Cross-beam under the floor of a vehicle's box body. It ties the two side sills together and is one of those that hold the body down on the chassis.

Requirements, measured from the beam's middle:
- Sills: 50 mm high, inner faces at ±1,030 mm; the beam is welded between them, flush above and below.
- Chassis mounts: one vertical M12 bolt at ±485 mm, each inside a 20 mm spacer tube that is welded in.
- A full water tank stands on two of the beams, directly above the bolts, with up to 5 kN at each.
- A person on the edge of the roof may put 1,200 N on one end.
- Wet, outdoors. 60 a year.

Sills 50 mm high call for a 50 × 50 mm box, here with a 3 mm wall in S235. It only needs sawing to 2,060 mm and two cross holes.

The tank's 5 kN stands over the bolts, so it goes down through the spacer tubes and doesn't bend the beam. The overhang decides instead: 1,200 N at 545 mm outside the bolt is 654 N m. At the drilled section, the weakest, that gives about 123 MPa, a little over half the yield of S235, with no help counted from the welded tube.

The holes are 20 mm through both walls, so that the tube can be welded in above and below. Without it, tightening an M12 would crush the box and the bolt would lose its tension.

The part in build123d (millimetres):

```python
"""Bolted bearer. It runs along z, with y up and its origin in the middle."""

from build123d import *

SIDES = (-1, 1)  # toward either end of the beam
HALF = 1080
SILL = (50, 50, 3)
MOUNT_Y = 485
SLEEVE = (20, 3)
Y = Vector(0, 1, 0)
CUT = Mode.SUBTRACT


def holes(diameter, points, way, depth):
    """Holes that start at these points."""
    add([Solid.make_cylinder(diameter / 2, depth, Plane(Vector(p), z_dir=way)) for p in points], mode=CUT)


def box_section(across, high, wall):
    with BuildSketch() as sketch:
        RectangleRounded(across, high, 1.5 * wall)
        RectangleRounded(across - 2 * wall, high - 2 * wall, 0.5 * wall, mode=CUT)
    return sketch.sketch


with BuildPart() as part:
    extrude(box_section(*SILL), HALF - SILL[0], both=True)
    holes(SLEEVE[0], [(0, -SILL[1] / 2, side * MOUNT_Y) for side in SIDES], Y, SILL[1])

result = part.part
```
